The rear wall of a driverless vehicle needs a sunk panel for a stop button, a release button and two antennas. The wall is 2 mm steel with a cut-out 370 mm wide and 90 mm high. Separate 2 mm cheeks close the panel's ends.

From the cut-out's centre, along the wall, the units sit at mid-height:

- stop at 140: 22.3 mm hole, 33.5 mm high, 40 mm mushroom;
- release at 60: 22.3 mm hole, 15 mm high;
- antennas at −50 and −140: 46 mm across, 15 mm high, M12 stud.

Nothing may stand out more than 8 mm from the wall's face, or it would shorten the travel of the contact bumper below. Inside, from 30 mm above mid-height, a turning ring passes 85 mm behind the wall's face. People strike the stop by hand. 100 a year.

Depth is the main choice. The stop is 33.5 mm high and may stand out 8 mm, so the panel must lie at least 25.5 mm in. I take 26 mm: the stop then stands out 7.5 mm and stays easy to hit, and the panel's back is 57 mm clear of the turning ring.

The piece is a channel of 2 mm DC01, laser cut with its four holes and bent twice, 370 mm long. Its flanges are 90 mm apart inside, in line with the cut-out's edges, and end at the wall's inner face, where they are welded. They also stiffen the panel against a blow on the stop.

The antennas' holes are 12.5 mm for their M12 studs. The antennas stay outside the steel, which would screen them, yet sit 11 mm below the wall's face. White paint follows after welding. White alone would miss one need: an emergency stop belongs on a yellow ground (ISO 13850). So a yellow field 60 mm across is painted over the white round the stop's hole, before the units go in. It shows 10 mm wide all round the 40 mm mushroom.

The part in FreeCAD (millimetres):

```python
"""Rear recess."""

import FreeCAD as App
import Part
from FreeCAD import Vector

SKIN = 2
BEND_R = 2
PORT_THREAD = 12
REAR_PANEL_H = 90
REAR_PANEL_DEPTH = 26
REAR_STOP_U, RELEASE_U, ANTENNA_U = 140, 60, (-50, -140)  # emergency stop, brake release and two antennas, along the wall from the cut-out's centre
RECESS_L = 370
BUTTON_HOLE = 22.3  # the stop's lies in a yellow field 60 across, painted over the white


def rounded_block(width, bottom, radius):
    """A block as long as the recess, from bottom up to the skin's back, with its two long lower edges rounded."""
    block = Part.makeBox(RECESS_L, width, -SKIN - bottom, Vector(-RECESS_L / 2, -width / 2, bottom))
    edges = [e for e in block.Edges
             if abs(e.CenterOfMass.x) < 0.001 and abs(e.CenterOfMass.z - bottom) < 0.001]
    return block.makeFillet(radius, edges)


def make_rear_recess():
    """Carries the emergency stop, the brake release and the antennas. From the cut-out's centre on the wall's face, x runs to the right as seen from outside, y up and z outward"""
    outside = rounded_block(REAR_PANEL_H + 2 * SKIN, -REAR_PANEL_DEPTH - SKIN, BEND_R + SKIN)
    inside = rounded_block(REAR_PANEL_H, -REAR_PANEL_DEPTH, BEND_R)
    p = outside.cut(inside)
    for places, d in (((REAR_STOP_U, RELEASE_U), BUTTON_HOLE), (ANTENNA_U, PORT_THREAD + 0.5)):
        for u in places:
            p = p.cut(Part.makeCylinder(d / 2, 3 * SKIN, Vector(u, 0, -REAR_PANEL_DEPTH - 2 * SKIN)))
    return p


result = make_rear_recess()
Part.show(result)
```
